This part joins a gear's output ring, a motor and the outer arm at a robot's elbow.

Datum: the joint axis and the ring's end face, heights upward.

- Ring: 60 mm outside, eight M3 threads on a 54 mm circle from 22.5°, a 3 mm dowel hole on that circle at 90°. A 46 x 1 mm O-ring in its face, inside the threads, seals against this part.
- Arm: seat at 6 mm, bore 62 mm. Six M4 screws come from above on a 72 mm circle at 78, 122, 166, 210, 247 and 318°; a 4 mm dowel on it at 20°.
- Motor: 40 mm square with corners at 0 and 90°, face at 11 mm, 30 mm pilot, two M4 screws on a 46 mm circle at 0 and 180°, a 1 mm O-ring round the pilot. Its shaft has a seal of its own.
- The fixed arm's top is at -3 mm.
- Torque 34 N m, in an overrun 63 N m; tilting moment 19 N m.
- No grease may pass the motor. 1,000 a year.

Three round fits must share one axis, so the part is turned, then drilled. 6061-T6 keeps the moving arm light.

It is 84 mm across and 13 mm high overall. A 60 mm recess, 2 mm deep, centres the gear ring; a 61.97 mm spigot centres the arm; a 30 mm bore centres the motor. The lower face clears the fixed arm by 1 mm.

In an overrun the M4 circle carries 63 / 0.036 = 1,750 N, or 292 N a screw. The M3 circle also carries 292 N a screw. At a friction of 0.15 each needs about 1.9 kN of clamping. The dowels set the angle.

The M3 holes go right through, and their heads lie beside the motor's flat sides, so a key reaches them with the motor fitted. The motor's threads are blind, with about 2 mm of metal below, and a small step round the bore seats its O-ring. Grease stays in the gear.

The part in build123d (millimetres):

```python
"""Elbow flange. Here z = 0 is its lower face, 2 mm below the gear ring's end face."""

import math
from build123d import *

def polar(radius, angle, centre=(0, 0)):
    return centre[0] + radius * math.cos(math.radians(angle)), centre[1] + radius * math.sin(math.radians(angle))


def ring(diameter, count, start=0, centre=(0, 0)):
    return [polar(diameter / 2, start + k * 360 / count, centre) for k in range(count)]


CLEAR = {3: 3.4, 4: 4.5, 5: 5.5, 6: 6.6, 8: 9}
PITCH = {3: 0.5, 4: 0.7, 5: 0.8, 6: 1, 8: 1.25}
FIT, LEAD_IN = 0.03, 0.5  # play of a pilot, off the shaft; chamfer at its mouth
PILOT_D = 62
PIN_D = 4
PIN_PRESS = 0.02
SMALL_PIN_D = 3
MOTOR_PILOT = 30
MOTOR_PCD = 46
MOTOR_SEAL = (1.3, 0.8)  # width and depth of the seat for a 1 mm O-ring round the pilot
HAT_PILOT_D = 60
SPLINE_BOLTS = ring(54, 8, 22.5)
SPLINE_PIN = polar(27, 90)
FRAME_PIN = polar(36, 20)
ELBOW_BOLTS = [polar(36, angle) for angle in (78, 122, 166, 210, 247, 318)]  # clear of the belt drives that the outer arm carries, so that this arm lifts off whole
ELBOW_FLANGE_D = 84
ELBOW_FLANGE_HEIGHT = 8
ELBOW_SPIGOT = 5
ELBOW_RECESS = 2
CUT = Mode.SUBTRACT


def half_section(*profile):
    """A profile of (radius, z), to be revolved about Z."""
    with BuildSketch(Plane.XZ) as half:
        Polygon(*profile, align=None)
    return half.sketch


def turned(*profile):
    with BuildPart() as body:
        revolve(half_section(*profile), Axis.Z)
    return body.part


def add_pins(points, diameter, z0, z1, plane=Plane.XY, mode=Mode.ADD):
    with BuildSketch(plane.offset(z0)) as circles:
        with Locations(points):
            Circle(diameter / 2)
    extrude(circles.sketch, z1 - z0, dir=plane.z_dir, mode=mode)


def cut_holes(points, diameter, z0, z1, plane=Plane.XY):
    add_pins(points, diameter, z0, z1, plane, CUT)


def pilot_depth(size, depth):
    return depth + 2.5 * PITCH[size]


def cut_threads(points, size, z0, z1, plane=Plane.XY):
    """Blind threads from z0 to z1, with the tap drill's hole and point beyond."""
    way, core = math.copysign(1, z1 - z0), (size - PITCH[size]) / 2
    end = z0 + way * pilot_depth(size, abs(z1 - z0))
    hole = turned((0, z0), (size / 2, z0), (size / 2, z1), (core, z1), (core, end), (0, end + way * core * math.tan(math.radians(20))))
    with Locations([plane.location * Pos(*p) for p in points]):
        add(hole, mode=CUT)


def motor_screws(turn):
    return ring(MOTOR_PCD, 2, turn)


MOTOR_THREAD = 6.5  # blind, so that no grease passes


def motor_seat_profile(z, way):
    """From the motor's face inward: the O-ring's seat and the lead-in of the pilot."""
    r, (width, depth) = MOTOR_PILOT / 2, MOTOR_SEAL
    return [(r + width, z), (r + width, z + way * depth), (r + 0.3, z + way * depth), (r, z + way * (depth + 0.3))]


ELBOW_MOTOR_SEAT = ELBOW_FLANGE_HEIGHT + ELBOW_SPIGOT


def elbow_flange_profile():
    r, pilot, shoulder, top, c = ELBOW_FLANGE_D / 2, (PILOT_D - FIT) / 2, ELBOW_FLANGE_HEIGHT, ELBOW_MOTOR_SEAT, LEAD_IN
    outside = [(r - c, 0), (r, c), (r, shoulder - c), (r - c, shoulder), (pilot, shoulder), (pilot, top - c), (pilot - c, top)]
    bore, hat = MOTOR_PILOT / 2, HAT_PILOT_D / 2
    inside = [(hat + c, 0), (hat, c), (hat, ELBOW_RECESS), (bore, ELBOW_RECESS), *motor_seat_profile(top, -1)[::-1]]
    return outside, inside


outside, inside = elbow_flange_profile()
with BuildPart() as flange:
    revolve(half_section(*outside, *inside[::-1]), Axis.Z)
    cut_holes(SPLINE_BOLTS, CLEAR[3], ELBOW_MOTOR_SEAT, 0)
    cut_holes(ELBOW_BOLTS, 4, ELBOW_FLANGE_HEIGHT, 0)
    cut_holes([FRAME_PIN], PIN_D - PIN_PRESS, ELBOW_FLANGE_HEIGHT, 0)
    cut_holes([SPLINE_PIN], SMALL_PIN_D - PIN_PRESS, ELBOW_MOTOR_SEAT, 0)
    cut_threads(motor_screws(0), 4, ELBOW_MOTOR_SEAT, ELBOW_MOTOR_SEAT - MOTOR_THREAD)

result = flange.part
```
